- Closes the top of a round robot's shell and hides the aluminium plate beneath. It is seen through an open slot under the deck.
- Datum: centre of the plate's top face, x left, y rearward.
- Around it: side panels with their inner face at radius 222, ending 3 mm above the plate. In front, a flat inner face at y = −213. The tops should be flush.
- Through it: five 40 mm posts at (0, −86), (±80, 0), (±80, 128); a 78 mm lidar at (0, −148); a 19 mm push button with a 22 mm flange at (110, 162).
- Plate: M3 threads at radius 198, 54° either side of front and rear. Two openings, 80 × 110 with 12 mm corners, at (±152, 0), leave the cover unsupported.
- Dust, wiping, and a hand leaning on it.
- 1,500 a year.

A visible disc with many openings and something to grip the plate suits moulding: one shot in ABS, with no second operation. It is 3 mm thick to finish flush with the panels. The rim has a radius of 221.2 mm, with a flat in front and 1° of draft.

Size is the difficulty. A 0.2% error in shrinkage moves a screw hole at radius 198 by 0.4 mm, twice what a plain 3.4 mm hole allows. So the four holes are radial slots with 2 mm of travel, sunk 1.5 mm for the heads.

The button's hole has no such travel. At radius 196 it moves by 0.39 mm, while a 19.3 mm hole, with 0.15 mm of clearance and as much in the plate's hole, would allow 0.3 mm. So it is 20 mm wide. That allows 0.65 mm, just enough for the slots' side play as well, and the button's flange still covers it.

The slots also place the cover: their lines cross at its centre, so their 0.2 mm of side play lets it shift by no more than 0.35 mm. Two closed ribs, 1.6 mm thick and 3 mm deep, drop into the plate's openings with 1.5 mm of play and guide it on. They hardly stiffen it, as they run beside the openings' edges, where the plate carries it. The bare skin bears the hand: 200 N on a 40 mm circle gives about 22 MPa, half of what ABS stands, and a sag of about 3 mm.

The ribs need that much play. The 0.75 mm radius at their roots leaves 0.75 mm of it, while shrinkage and the slots' play can shift them by 0.73 mm. A play of 0.8 mm would leave 0.05 mm, and the cover would ride up on the plate's edge.

The side panels leave the rim 0.8 mm, as shrinkage of 0.44 mm and the slots' play can bring it 0.79 mm nearer. With a gap of 0.5 mm it could press on them. The flat is drawn in along with the rim.

The post holes are 41.2 mm wide and clear by 0.6 mm all round. A clearance of 0.3 mm would be too little: at radius 151, shrinkage and the slots' play can shift the rear ones by 0.56 mm. The lidar's 84 mm hole meets the front post's; a notch clears the sharp points between them.

CAD program (build123d, mm):

```python
"""Shoulder cover. Two ribs drop into the upper plate's hand holes and guide the cover on. Sunken radial slots for the screws place it, and take up its shrinkage"""

import math
from build123d import *

SIDES = (1, -1)
CLEAR = {3: 3.4, 4: 4.5, 5: 5.5, 6: 6.6}


def polar(r, angle):
    return (r * math.sin(math.radians(angle)), -r * math.cos(math.radians(angle)))


BODY_R = 225
WALL = 3
SHELL_TOP = 263
SEAM = 54
SEAMS = (SEAM, 180 - SEAM, -SEAM, SEAM - 180)
ROOT_R, RIB_ROOT_R = WALL / 3, WALL / 4  # roots of the covers' tabs and ribs; larger ones would sink the outer face
FACET_Z, FACET_TILT = 208, 9.2
SHOULDER_T = 3
SHOULDER_RIB, SHOULDER_RIB_PLAY = (1.6, 3), 1.5  # half of the play is taken up by the root radius
SHOULDER_SLOT, SHOULDER_SEAT = 2, (6.6, 1.5)  # a screw's travel in its slot; width and depth of its seat
BUTTON_AT = (110, 162)
BUTTON_THREAD = 19
LIDAR_Y = -148
LIDAR_HOLE = 84
POST_D = 40
RECESS_X = 80
RECESS_Y = 128
POSTS = [(0, -86), (RECESS_X, 0), (-RECESS_X, 0), (RECESS_X, RECESS_Y), (-RECESS_X, RECESS_Y)]
DRAFT = 1
UPRIGHT_BOLT_R = 198
DOWELS = [polar(UPRIGHT_BOLT_R, a) for a in SEAMS]
SHOULDER_SCREWS = DOWELS  # their tips pass through the plate and end in dowel holes of the frame's uprights, which stand under it
HAND_HOLES, HAND_HOLE = [(s * 152, 0) for s in SIDES], (80, 110, 12)  # the last leads are plugged through these


def dots(points, d):
    with BuildSketch() as s:
        with Locations(*points):
            Circle(d / 2)
    return s.sketch


def shoulder_rib():
    (width, length, corner), (thick, height) = HAND_HOLE, SHOULDER_RIB
    with BuildPart() as p:
        for inset, taper, mode in ((SHOULDER_RIB_PLAY, DRAFT, Mode.ADD), (SHOULDER_RIB_PLAY + thick, -DRAFT, Mode.SUBTRACT)):
            with BuildSketch():
                RectangleRounded(width - 2 * inset, length - 2 * inset, corner - inset)
            extrude(amount=height, taper=taper, mode=mode)
    return p.part


FLIP = Rot(180, 0, 0)


def down(points, z):
    return [Pos(*q, z) * FLIP for q in points]


r = BODY_R - WALL - 0.8  # room for shrinkage and the slots' side play, as in the holes below
flat = r - (SHELL_TOP - FACET_Z) * math.tan(math.radians(FACET_TILT))
with BuildPart() as p:
    with BuildSketch():
        Circle(r)
        split(bisect_by=Plane.XZ.offset(flat), keep=Keep.BOTTOM)
    extrude(amount=SHOULDER_T, taper=DRAFT)
    fillet(p.edges().group_by(Axis.Z)[-1], 0.5)
    with BuildSketch():
        add([dots(POSTS, POST_D + 1.2), dots([(0, LIDAR_Y)], LIDAR_HOLE), dots([BUTTON_AT], BUTTON_THREAD + 1)])
        with Locations((0, LIDAR_Y + LIDAR_HOLE / 2)):
            RectangleRounded(18, 10, ROOT_R)
    extrude(amount=SHOULDER_T, taper=-DRAFT, mode=Mode.SUBTRACT)
    for width, depth in ((CLEAR[3], SHOULDER_T), SHOULDER_SEAT):
        with BuildSketch(Plane.XY.offset(SHOULDER_T)):
            with Locations(*[Pos(*q) * Rot(0, 0, a + 90) for q, a in zip(SHOULDER_SCREWS, SEAMS)]):
                SlotCenterToCenter(SHOULDER_SLOT, width)
        extrude(amount=-depth, mode=Mode.SUBTRACT)
    with Locations(*down(HAND_HOLES, 0)):
        add(shoulder_rib())
    fillet(p.edges(Select.LAST).group_by(Axis.Z)[-1], RIB_ROOT_R)

result = p.part
```
